At the end of a drone's arm, one motor sits on a plate above the tube and another on a plate below it. Two of these parts join plates and tube, 48 mm to either side of the motor axis.

- Tube: carbon, 30 mm outside. It may not be drilled.
- The plates' inner faces are 36 mm apart, evenly about the tube.
- Each plate has M3 holes 18.5 mm to either side of the tube's axis.
- Either plate must come off while the other stays fixed.
- The pair of motors lifts 132 N at most, shared by two clamps. If one motor stops, the other's 2.5 N m adds 26 N sideways.
- Along the tube, air slots in the plates begin 6.5 mm from the part's middle towards the motor; the plates end 5 mm from it on the other side.
- Quantity: 400 a year.

The tube can't take a screw, so the clamp grips it all round: bonded in a 30.1 mm bore and squeezed as well. A load of 66 N each is small, and 8 mm of 6061-T6 carries it while staying clear of the air slots. The outline is 44 x 36 mm, which leaves 2.9 mm of metal above and below the bore.

A 1 mm slit runs out through one side at mid-height. The upper plate's long screws pass freely through the top half and thread into the bottom half, so the one across the slit also closes the clamp. The lower plate's short screws enter the same threads from below. Each plate therefore has screws of its own.

Outline and bore are milled in one setting, which keeps the bore square to the faces. The slit is cut afterwards with the part standing up.

The part in OpenSCAD (millimetres):

```openscad
// Tip clamp. It is bonded to the tube and spaces the two motor plates. Each plate has its own screws; the upper one across the slit also squeezes the clamp.

$fn = 96;
eps = 0.01;

M3_CLEAR = 3.4;
LEAD_IN = 0.5;
CLAMP_W = 44;
CLAMP_T = 8;
CLAMP_BOLTS = 37;
CLAMP_GAP = 1;
CLAMP_R = 1;
TIP_GAP = 36;
TIP_SEAT = 30.1;  // for the 30 mm tube and its bond line

// A bore along z, from z = 0, with a lead-in at both mouths.
module led_in_bore(d, length) {
    rotate_extrude()
        polygon([
            [0, -eps],
            [d / 2 + LEAD_IN + eps, -eps],
            [d / 2, LEAD_IN],
            [d / 2, length - LEAD_IN],
            [d / 2 + LEAD_IN + eps, length + eps],
            [0, length + eps]
        ]);
}

module clamp() {
    difference() {
        translate([-CLAMP_T / 2, 0, 0])
            rotate([90, 0, 90])
                difference() {
                    linear_extrude(height = CLAMP_T)
                        offset(r = CLAMP_R)
                            offset(delta = -CLAMP_R)
                                square([CLAMP_W, TIP_GAP], center = true);
                    led_in_bore(TIP_SEAT, CLAMP_T);
                }
        translate([-CLAMP_T / 2 - eps, 0, -CLAMP_GAP / 2])
            cube([CLAMP_T + 2 * eps, CLAMP_W, CLAMP_GAP]);
        for (y = [-CLAMP_BOLTS / 2, CLAMP_BOLTS / 2])
            translate([0, y, 0]) {
                cylinder(h = TIP_GAP / 2 + eps, d = M3_CLEAR);
                translate([0, 0, -TIP_GAP / 2 - eps])
                    cylinder(h = TIP_GAP / 2 + 2 * eps, d = 3);  // M3
            }
    }
}

clamp();
```
